Two of these bars, 85.7 mm apart, form an arm that holds the raised front pulley of a robot's track; at 200 robots a year, 800 are needed. Measured along the arm from its hinge, with offsets towards its upper edge, each bar swings on a bush of 13.93 mm diameter and 5.16 mm length at 0, and holds a 9.525 mm pulley bolt at 260.35. An adjuster's 9.525 mm pin sits at 155.6, offset 15.9. Quarter-inch screws for struts between the bars go at 104.8, offset 18.3, and at 206.4, offset ±18.3. The arm rises at 35°, and a stone can push its tip straight up with 500 N. A jammed track can load the pulley bolt with 0.87 kN across the arm and 4.3 kN along it, towards the hinge. The track's teeth run about 37 mm from the arm's centreline, and its guide rib about 36 mm.

The bar works in bending between the tip and the adjuster's pin. The jam is the worst case: 0.87 kN across the arm gives 91 N m at the pin, 104.75 mm away. If one bar takes it all, with the 4.3 kN along it, the section through the pin's hole sees about 110 MPa.

That leaves room to lighten the bar. It is 4.76 mm 6061-T6, laser-cut with round ends and 50.8 mm wide, inside the track. Five windows 22.2 mm high leave a 14.3 mm strip along each edge. The webs between them stand where the pin and struts fasten, so those holes have metal round them.

The hinge hole is cut small and reamed to 14 mm, a running fit on the bush: its 0.07 mm of clearance is finer than the laser holds. The bush is 5.16 mm long, so the bar keeps 0.2 mm free at each face. The pin and tip holes are 9.8 mm and the strut holes 6.6 mm. No. 10 holes fill the remaining stations along both edges.

CAD program (CadQuery, mm):

```python
"""Arm bar. The hinge is the origin; the tip lies towards -X, and the upper edge towards +Y."""

import cadquery as cq

PLATE_T = 4.76
HINGE = (0, 0)
GRID = 25.4
HOLE_NO10, HOLE_QUARTER, HOLE_AXLE = 5.1, 6.6, 9.8  # clearance for No. 10, 1/4 inch and 3/8 inch
ARM_L, ARM_W = 260.35, 50.8
ARM_STATIONS = [54 + 2 * GRID * k for k in range(5)]
ARM_ROW, ARM_PIN_ROW = 18.3, 15.9
ARM_WINDOWS = [(12, 47.6), (60.4, 98.4), (111.2, 149.2), (162, 192.5), (213, 248)]
WINDOW_H, WINDOW_R, ARM_EYE_R = 22.2, 2.5, 18.5
ARM_STANDOFFS = [(-ARM_STATIONS[1], ARM_ROW), (-ARM_STATIONS[3], ARM_ROW), (-ARM_STATIONS[3], -ARM_ROW)]
ARM_SPARE_HOLES = [(-ARM_STATIONS[k], ARM_ROW) for k in (0, 4)] + [(-ARM_STATIONS[k], -ARM_ROW) for k in (0, 1, 2, 4)]
ARM_PIN_HOLE = (-ARM_STATIONS[2], ARM_PIN_ROW)
HINGE_HOLE = 14
LEAD_IN = 0.3
AXLE_D = 9.525


def seat_edges(plate):
    """The mouths of the holes for the hinge bush, the pulley bolt and the adjuster's pin."""
    return plate.edges("%CIRCLE").filter(lambda e: e.IsClosed() and e.radius() > AXLE_D / 2)


def arm_bar_holes():
    return {HINGE_HOLE: [HINGE], HOLE_AXLE: [(-ARM_L, 0), ARM_PIN_HOLE], HOLE_QUARTER: ARM_STANDOFFS, HOLE_NO10: ARM_SPARE_HOLES}


bar = cq.Workplane("XY").center(-ARM_L / 2, 0).slot2D(ARM_L + ARM_W, ARM_W).extrude(PLATE_T)

windows = cq.Workplane("XY")
for near, far in ARM_WINDOWS:
    windows = windows.moveTo(-(near + far) / 2, 0).rect(far - near, WINDOW_H)
windows = windows.extrude(PLATE_T)
eyes = cq.Workplane("XY").pushPoints([HINGE, (-ARM_L, 0)]).circle(ARM_EYE_R).extrude(PLATE_T)
windows = windows.cut(eyes).edges("|Z").filter(lambda e: abs(e.Center().y) > 1).fillet(WINDOW_R)
bar = bar.cut(windows)

for d, places in arm_bar_holes().items():
    bar = bar.faces(">Z").workplane(origin=(0, 0, 0)).pushPoints(places).hole(d)

result = seat_edges(bar).chamfer(LEAD_IN)
```
